This part hangs a tilting camera under the nose of a small drone. Origin in the middle of the tilt axis, x along it, y aft, z up, mm.

- The shell's flat underside is at z 3, its front wall at y 10.4. It has screw bosses at (±20.3, 16.8) and 1.75 holes at (±20.3, 23). Leave open its 4.4 screw mouths at (±24, 29), which are driven from below. A hull 33.2 wide drops from it behind y 26.
- Camera: 32.4 wide, radius 9.3. Lugs at x ±6, radius 10.4, need a stop near y 9.5. Its ribbon loops behind it, up to z 0, and enters the hull's front.
- A cap closes each side at x ±24.3: 15.04 spigot, 17.4 rim, and a 4.4 pin that reaches into the camera.
- A pinion, radius 10.2, x 13.8 to 16, axis (y 15.9, z 8.45), dips below the shell and needs covering.
- Behind y 29, stay above z -1: a folded motor passes.

A thumb presses the camera with 10 N down or 30 N aft. 200,000 a year.

With 10 N down on the axis, 16.8 mm ahead of the screws, the bracket wants to tip. I run it back to two heels at y 33, which bear on the shell 16.2 mm behind the screws. Together they take 10 x 16.8/16.2 = 10.4 N, and each screw 10.2 N.

A 1.2 mm plate alone would bend, so each cheek stands on two webs that make it 7.5 mm deep, tapering toward the back to clear the folded motor. The 30 N aft goes first to the two pegs, 1.7 mm at the root in 1.75 mm holes: 15 N each, or 15/2.27 = 6.6 MPa of shear, which ABS bears. Should they give, a buttress over each cheek meets the shell's front wall after about 0.25 mm.

It is one ABS moulding; side cores form the hollow cheeks, whose 4.46 mm bores carry the caps' pins. The cheeks start at x 16.4, 0.2 mm from the camera. Pegs behind the screws set the position.

Two tongues at y 9.5 stop the lugs, a trough covers the pinion with 0.5 mm round its teeth, and the plate, open in its middle, stays above the ribbon.

CAD program (CadQuery, mm):

```python
"""Camera bracket."""

import math
import cadquery as cq

WALL = 1.0
DRAFT = math.tan(math.radians(0.6))
CLEAR = 1.6
ROOF_Z = 25.0
HULL_FRONT = -38.0
TILT_AXIS = (-64.0, 22.0)
STOP_X = 6.0
CAMERA_R = 9.3
BARREL_WALL, DIMPLE = 1.25, 0.25
BARREL_R, BARREL_X, NECK_R, NECK_X, CAP_X, PIN_D = 8.8, (19.2, 24.3), 6.7, 16.4, 26.8, 4.4  # the pins' draft leaves 0.1 of play in the camera
GEAR_MODULE, SECTOR_TEETH, PINION_TEETH, GEAR_X, SERVO_RISE = 0.6, 28, 32, (13.8, 16.0), 28
TRAY_FRONT, BRACKET_SCREW, BRACKET_PEG = -53.7, (20.3, -47.2), (20.3, -41.0)
BRACKET_T, BRACKET_WEBS, WEB_DEPTH, BRACKET_HEEL = 1.2, (17.55, 23.1), 4.5, -31.0  # each cheek stands on a channel of two webs, whose heel bears beside the hull
GEAR_CENTRES = GEAR_MODULE * (SECTOR_TEETH + PINION_TEETH) / 2
SERVO_AXIS = (TILT_AXIS[0] + GEAR_CENTRES * math.cos(math.radians(SERVO_RISE)), TILT_AXIS[1] + GEAR_CENTRES * math.sin(math.radians(SERVO_RISE)))


def both(half):
    """A whole outline from its right half."""
    return [*half, *((-x, y) for x, y in reversed(half))]


def prism(width, front, back, x, z0, z1, in0=0.0, in1=0.0):
    """An oblong raised from z0 to z1, drawn in by in0 at the start and by in1 at the end."""
    return (
        cq.Workplane("XY", origin=(x, (front + back) / 2, z0))
        .rect(width - 2 * in0, back - front - 2 * in0)
        .workplane(offset=z1 - z0)
        .rect(width - 2 * in1, back - front - 2 * in1)
        .loft(ruled=True)
    )


def rib(x, start, end, root, tip, thickness=WALL):
    """A drafted rib from start to end."""
    return prism(thickness, start, end, x, root, tip, -DRAFT * abs(tip - root))


def turned(profile, side):
    """A profile of (radius, distance to the side) revolved about x."""
    return cq.Workplane("XY").polyline([(side * x, r) for r, x in profile]).close().revolve(360, (0, 0), (1, 0))


def barrel_core(side):
    """The hollow of a cheek"""
    profile = [
        (0, NECK_X - 0.1), (PIN_D / 2 + 0.03, NECK_X - 0.1), (PIN_D / 2 + 0.03, NECK_X + 2.4), (PIN_D / 2 + 1, NECK_X + 2.4),
        (PIN_D / 2 + 1.05, NECK_X + 1.1), (NECK_R - 1.05, NECK_X + 1.2), (NECK_R - 1.0, BARREL_X[0] + WALL),
        (BARREL_R - BARREL_WALL - 0.05, BARREL_X[0] + WALL), (BARREL_R - BARREL_WALL, BARREL_X[1]), (0, BARREL_X[1]),
    ]
    return turned(profile, side)


def pinion_guard(wall=0.0):
    """The room in the bracket's trough that covers the pinion, or the trough's outside"""
    x, width = sum(GEAR_X) / 2 + 0.2, GEAR_X[1] - GEAR_X[0] + 1.8
    (y, z), reach = (a - b for a, b in zip(SERVO_AXIS, TILT_AXIS)), GEAR_MODULE * (PINION_TEETH / 2 + 1) + 0.5 + wall
    front, top = TRAY_FRONT + 0.4 - TILT_AXIS[0] - (not wall), ROOF_Z - TILT_AXIS[1] - 0.6 * bool(wall)
    trough = prism(width + 2 * wall, front, HULL_FRONT - 0.5 - TILT_AXIS[0], x, z - reach, top, 0.07, 0)
    return trough.intersect(cq.Workplane("YZ").moveTo(y, z).circle(reach).extrude(CAP_X))


def bracket_plate():
    """The plate that lies under the lower shell, with a heel beside the hull and a tongue for the camera's stop on each side"""
    front, back, heel = (y - TILT_AXIS[0] for y in (TRAY_FRONT + 0.4, HULL_FRONT - 0.4, BRACKET_HEEL))
    inner, outer, tongue = BRACKET_WEBS[0] - BRACKET_T / 2 + 0.1, BRACKET_WEBS[1] + BRACKET_T / 2, CAMERA_R + 0.2
    outline = both([
        (STOP_X - 1.5, front), (STOP_X - 1.5, tongue), (STOP_X + 1.5, tongue), (STOP_X + 1.5, front),
        (inner, front), (inner, 5.8), (BARREL_X[0] + 0.4, 5.8), (BARREL_X[0] + 0.4, 7.9), (outer, 7.9), (outer, back),
        (BRACKET_SCREW[0], back + 2), (BRACKET_SCREW[0], heel), (inner, heel), (inner, back),
    ])
    rounded = [(outer, back), (BRACKET_SCREW[0], heel)]
    return (
        cq.Workplane("XY", origin=(0, 0, ROOF_Z - TILT_AXIS[1] - BRACKET_T))
        .polyline(outline)
        .close()
        .extrude(BRACKET_T)
        .edges("|Z")
        .filter(lambda e: any(math.hypot(abs(e.Center().x) - x, e.Center().y - y) < 0.01 for x, y in rounded))
        .fillet(1)
    )


def cheek_channel(side):
    """Two webs under the plate carry a cheek back past its screw, and a buttress over it bears on the shell's front wall"""
    under, (inner, outer) = ROOF_Z - TILT_AXIS[1] - BRACKET_T, BRACKET_WEBS
    wall, screw, back, heel = (y - TILT_AXIS[0] for y in (TRAY_FRONT - 0.05, BRACKET_SCREW[1], HULL_FRONT - 1.4, BRACKET_HEEL))
    channel = rib(side * outer, 3.5, wall - 0.1, under + BRACKET_T, BARREL_R - 0.8)
    for x, start, end in ((inner, 3.5, heel), (outer, 5.5, back)):
        outline = (
            cq.Workplane("YZ")
            .polyline([(start, -WEB_DEPTH), (wall, -WEB_DEPTH), (screw + 2, under - 4), (end, under - 0.8), (end, under), (start, under)])
            .close()
            .extrude(CAP_X, both=True)
        )
        channel = channel.union(rib(side * x, start, end - 0.1, under, -WEB_DEPTH).intersect(outline))
    for x0, x1, r in ((inner, BARREL_X[0] + 0.4, NECK_R), (BARREL_X[0] + 0.4, outer, BARREL_R)):  # these square the cheek off between its middle and the plate
        channel = channel.union(rib(side * (x0 + x1) / 2, r - 1, r, under, 0, x1 - x0))
    return channel


under = ROOF_Z - TILT_AXIS[1]
front, back = TRAY_FRONT + 0.4 - TILT_AXIS[0], HULL_FRONT - 0.4 - TILT_AXIS[0]
hollows = (
    cq.Workplane("XY", origin=(0, 0, 3))
    .pushPoints([(21.7, -4.8), (-21.7, -4.8)])
    .ellipse(1.6, 2.5)
    .extrude(8)
    .cut(cq.Workplane("YZ").circle(BARREL_R - DIMPLE).extrude(30, both=True))
)

bracket = bracket_plate()
cheek = [
    (0, NECK_X), (PIN_D / 2 + 0.8, NECK_X), (NECK_R - 0.3, NECK_X + 0.2), (NECK_R, NECK_X + 0.5), (NECK_R, BARREL_X[0] - 0.1),
    (BARREL_R - 0.3, BARREL_X[0]), (BARREL_R, BARREL_X[0] + 0.3), (BARREL_R, BARREL_X[1]), (0, BARREL_X[1]),
]
for side in (1, -1):
    bracket = bracket.union(turned(cheek, side)).union(cheek_channel(side)).cut(barrel_core(side))
    screw = cq.Workplane("XY", origin=(side * BRACKET_SCREW[0], BRACKET_SCREW[1] - TILT_AXIS[0], under - 2))
    bracket = bracket.cut(screw.circle(CLEAR / 2).extrude(2))
bracket = bracket.cut(hollows)

# all that follows is under the nose
for side in (1, -1):
    at = cq.Vector(side * BRACKET_PEG[0], BRACKET_PEG[1] - TILT_AXIS[0], under)
    tip_r = (CLEAR - 0.1) / 2
    bracket = bracket.union(cq.Workplane(obj=cq.Solid.makeCone(tip_r + 0.1 * WALL, tip_r, WALL, at)))
opening = (
    cq.Workplane("XY", origin=(-2, (front + back) / 2, under - BRACKET_T))
    .rect(24, back - front - 6)
    .extrude(BRACKET_T)
    .edges("|Z")
    .fillet(2)
)
bracket = bracket.cut(opening).union(pinion_guard(0.95)).cut(pinion_guard())

result = bracket
```
